- Tells two inductive switches where a gripper's front jaw is.
- Datum: gripper's centre, z from the body's underside, jaw closed.
- Switches: 6.5 mm diameter, on one line along y at x -14.5, z 24. One looks from the front and one from the rear.
- Jaw: a groove 8.1 wide, centred at x -16, floor at z 15.2, with an M3 thread at x -17.15, y -8.7.
- The jaw moves 10.6 toward the front at most, and 0.6 toward the rear past its closed place.
- Room in the body: x -22 to -10, y -22.7 to -1.2, up to z 29.2, its upright corners rounded to a radius of 3.5. Below z 19, a fixed plate starts at y -5.
- Negligible load; one for each gripper, 1,000 a year.

An inductive switch sees mild steel best, and a plain block is enough, so the flag is sawn from bright flat bar, 8 x 5 mm, and drilled. It needs no milling.

The 8 mm width fits the jaw's groove, which keeps the flag square with a single screw. A length of 11.5 takes it up to z 26.7. It then covers all but the top 0.55 mm and one 0.75 mm edge of the switch's face, and leaves room above for a low screw head.

Along the travel it is 5 mm thick, from y -11.2 to -6.2. Closed, it stays 1.2 mm from the fixed plate, or 0.6 when the jaw overruns. Open, 1.5 mm remains to the front of the pocket, or 0.9 with the overrun. The pocket's round corners are nearer: 1 mm from the flag's edges, or 0.5 with the overrun.

The 3.2 mm hole runs upright, 1.15 mm off the middle, to meet the thread in the jaw.

The model, in CadQuery:

```python
"""Switch flag, upright as in the gripper.

The origin is the middle of its underside, at x -16, y -8.7, z 15.2 from the gripper's datum.
"""

import cadquery as cq

M3_CLOSE_WAY = 3.2
GUIDE_INNER = 12
GUIDE_OUTER = 22.3
FLAG_WIDTH, FLAG_LENGTH, FLAG_HEIGHT, FLAG_X = 8, 5, 11.5, -16
FLAG_SCREW_AT = (-(GUIDE_INNER + GUIDE_OUTER) / 2 - FLAG_X, 0)

flag = (
    cq.Workplane("XY")
    .box(FLAG_WIDTH, FLAG_LENGTH, FLAG_HEIGHT, centered=(True, True, False))
    .faces(">Z")
    .workplane()
    .pushPoints([FLAG_SCREW_AT])
    .hole(M3_CLOSE_WAY)
)

result = flag
```
